A ball screw's free tip needs centring inside the hollow rod of an electric cylinder. The screw turns at up to 600 rpm and ends in a journal 13.9 mm across and 7 mm long, between two 20 mm faces, the outer one on a stop that is screwed on after the sleeve; the rod's 30 mm steel bore slides past it at 100 mm/s without turning, and the air ahead of the tip must get by. At the ends of travel, threaded nipples in the rod come to 0.5 mm from either end of the journal; no lubrication can be counted on, and the yearly need is 400.

The sleeve slides on steel inside and out, perhaps dry, so it is acetal, turned from rod. It is free on the journal: the screw can turn inside it while the rod slides over it.

The outside is 29.7 mm, 0.3 mm under the rod's bore, and the 14 mm bore has 0.1 mm of play. The length is 6.7 mm, which leaves 0.3 mm between the two faces and keeps the sleeve away from the nipples.

The moving rod shifts 707 mm² × 100 mm/s = 71 cm³/s of air. Three 3 mm holes give 21 mm², so the air passes at no more than 3.3 m/s. They lie on a 23 mm circle, just outside the 20 mm faces, which would otherwise cover them. Both ends are chamfered 0.5 mm.

CAD program (CadQuery, mm):

```python
"""Tip sleeve."""

import cadquery as cq

LEAD_IN = 0.5
TIP_D = 14
TIP_L = 7
SLEEVE_D = 29.7
SLEEVE_END_PLAY = 0.3
SLEEVE_VENT_D = 3
SLEEVE_VENT_PCD = 23

SLEEVE_L = TIP_L - SLEEVE_END_PLAY

result = (
    cq.Workplane("XY")
    .circle(SLEEVE_D / 2)
    .extrude(SLEEVE_L)
    .faces("<Z or >Z")
    .edges()
    .chamfer(LEAD_IN)
    .cut(cq.Workplane("XY").circle(TIP_D / 2).extrude(SLEEVE_L))
    .cut(
        cq.Workplane("XY")
        .polarArray(SLEEVE_VENT_PCD / 2, 90, 360, 3)
        .circle(SLEEVE_VENT_D / 2)
        .extrude(SLEEVE_L)
    )
)
```
